An outdoor robot's flat steel roof cover, 325 × 355 mm with 10 mm corners, must be sealed against showers and dust where it lies on a ledge of the plastic body, 22 mm wide measured in from the cover's edge. Eight metal inserts stand in the ledge, 10 mm in from that edge, one at each corner, two at the middles of the short sides and two at the middles of the long ones, and their heads, 8 mm across and 1.3 mm high, stop the cover when it is screwed down. The roof's payload does not rest on this joint, but the body slides by up to 3.6 mm under the cover as it warms to 60 °C, its moulded ledge is not quite flat, and 60 seals a year are needed.

The insert heads set the gap at 1.3 mm, so the seal only has to be thicker and soft. I choose closed-cell foam 2 mm thick. It is squeezed by 0.7 mm, about a third, which lets it follow an uneven ledge without bowing the cover between screws.

A laser cuts it from sheet in one piece, so no corner has a joint that could leak, and 60 a year need no cutting die.

The outline is that of the cover. The band is 20 mm wide and stops 2 mm short of the ledge's inner edge, so it does not hang into the opening. Holes of 8 mm fit round the insert heads, which keep the foam in place while the cover slides over it. With the holes 10 mm from the edge, 6 mm of foam remains on either side of each.

The model, in build123d:

```python
"""Rear gasket, before it is squeezed. It lies on the ledge at z = 0; the origin is on the cover's centre line, 60 mm in from its front short side, and y runs to the rear."""

from build123d import *

def both_sides(points):
    """Points, and the mirror images of those that are off the centre line."""
    return [*points, *[(-x, y) for x, y in reversed(points) if x]]


INSERT_HEAD_D = 8
GASKET_T = 2
COVER_R = 10
ROOF_LEDGE = 22
OPENING_R = 5
REAR_COVER = both_sides([(162.5, -60), (162.5, 295)])
REAR_COVER_SCREWS = both_sides([(0, -50), (152.5, -50), (152.5, 117.5), (152.5, 285), (0, 285)])


def rounded(points, radius, grow=0):
    """An outline with round corners, grown or shrunk all round."""
    with BuildSketch() as outline:
        Polygon(*points, align=None)
        if grow:
            offset(amount=grow, kind=Kind.INTERSECTION)
        fillet(outline.vertices(), radius)
    return outline.sketch


outline = rounded(REAR_COVER, COVER_R)
opening = rounded(REAR_COVER, OPENING_R, 2 - ROOF_LEDGE)
screws = REAR_COVER_SCREWS

with BuildPart() as frame:
    with BuildSketch():
        add(outline)
        add(opening, mode=Mode.SUBTRACT)
        with Locations(*screws):
            Circle(INSERT_HEAD_D / 2, mode=Mode.SUBTRACT)
    extrude(amount=GASKET_T)

result = frame.part
```
